Two units of a robot are drawn together by pins that enter sockets and are pulled against springs. Design that pin; 240 are needed a year. Datum: the outer face of its base plate, z outward, in mm.

- Base plate: 5 thick, with an opening 16 × 15, corners R4, its middle 0.5 off the pin's axis toward the lock screw.
- Socket: bore 20, depth 16.
- A shoulder screw stands on the axis: shank 6, head Ø10 from z 3 to 7.5. Under its head lies a spring stack, Ø12.5, which must be 4.4 long when locked.
- A lock screw crosses the axis at z 11.25. It is Ø4.75 on the entry side and Ø3.95 beyond the axis, and must lift the pin 0.25 off the plate.
- Pull when locked: 1.2 kN.
- Wet, gritty, often unplugged.

The lock screw pushes the pin toward its tip, so the metal between cross hole and tip decides the material. Only 1.625 mm is left there. Half of 1.2 kN on each 3.45 mm wall shears about 10.6 mm², roughly 57 MPa. 7075 takes that with a wide margin for knocks, and hard anodising protects it from grit and sliding.

The body is turned to 19.85 mm, which anodising brings to 19.9 mm, and is 15 long, with a 0.8 mm chamfer to find the socket. A 13 mm bore takes the springs and the screw head. Its floor lies at z −1.65, which gives the stack its 4.4 mm once the pin has lifted.

The cross holes are reamed in line, at 10.95 mm from the bare shoulder. Anodising adds 0.025 mm to the shoulder's face, so they end at 10.975 mm, and measure 4.8 and 4.0 mm after anodising. A hard layer 0.05 mm thick narrows a hole by about as much, which is all the screw's play, so the reamers must be larger by that amount.

The screw runs at 11.25 mm, but it takes up 0.025 mm of play before it lifts. With the cross holes at 11.0 mm, the pin would therefore rise only 0.225 mm, 0.025 mm too little. At 10.975 mm it rises 11.25 + 2.375 − 10.975 − 2.4 = 0.25 mm, as it must. The model below has the body and holes at their sizes after anodising, not those to be turned and reamed.

A milled foot, 4.5 mm long, fits the plate's opening. As it is off centre, the larger hole can only face its screw.

The model, in build123d:

```python
"""Spigot."""

from build123d import *

LEAD_IN = 0.5
PLATE_T = 5
SOCKET_D = 20
PLAY = 0.1
SPIGOT_L, SPIGOT_TIP = 15, 0.8
SPIGOT_PILOT, SPIGOT_PILOT_X, SPIGOT_PILOT_L = (16, 15, 4), 0.5, 4.5  # the pilot is off centre, so that the lock's holes can only face their screw
SPIGOT_BORE_D = 13
SPIGOT_HOLE = 6.2
SPIGOT_LIFT = 0.25
SHOULDER = (6, 8)
SPRINGS = (6.2, 12.5, 4.4)
SPIGOT_FLOOR = SHOULDER[1] - SPRINGS[2] - PLATE_T - SPIGOT_LIFT
LOCK_AT = 11.25
LOCK_NEAR = 4.8
LOCK_FAR = 4
LOCK_PLAY = 0.05  # the lock screw takes up half of it before it lifts the spigot
UP, DOWN = (Align.CENTER, Align.CENTER, Align.MIN), (Align.CENTER, Align.CENTER, Align.MAX)


def grown(size, by):
    return size[0] + 2 * by, size[1] + 2 * by, size[2] + by


def rounded(size, inside=None):
    """A rounded rectangle or a slot, (length, width, corner radius); less a second one."""
    with BuildSketch() as outline:
        for (length, width, radius), mode in ((size, Mode.ADD), (inside, Mode.SUBTRACT))[:2 if inside else 1]:
            if width - 2 * radius < 1e-6:
                SlotOverall(length, width, mode=mode)
            else:
                RectangleRounded(length, width, radius, mode=mode)
    return outline.sketch


def drilled(d, depth):
    Cylinder(d / 2, depth, align=DOWN, mode=Mode.SUBTRACT)


def level(piece, z):
    """The edges that lie at that height."""
    return ShapeList(e for e in piece.edges() if all(abs(e.position_at(t).Z - z) < 1e-4 for t in (0, 0.4, 1)))


def spigot_pilot(play=0):
    return Pos(SPIGOT_PILOT_X, 0) * rounded(grown(SPIGOT_PILOT, -play))


r = (SOCKET_D - PLAY) / 2
with BuildPart() as spigot:
    Cylinder(r, SPIGOT_L, align=UP)
    chamfer(level(spigot, SPIGOT_L), SPIGOT_TIP)
    extrude(spigot_pilot(PLAY / 2), -SPIGOT_PILOT_L)
    chamfer(level(spigot, -SPIGOT_PILOT_L), LEAD_IN)
    with Locations((0, 0, SPIGOT_L)):
        drilled(SPIGOT_HOLE, SPIGOT_L + SPIGOT_PILOT_L)
        drilled(SPIGOT_BORE_D, SPIGOT_L - SPIGOT_FLOOR)
    with Locations(Location((r, 0, LOCK_AT - SPIGOT_LIFT - LOCK_PLAY / 2), (0, 90, 0))):
        drilled(LOCK_NEAR, r)
        drilled(LOCK_FAR, 2 * r)

result = spigot.part
```
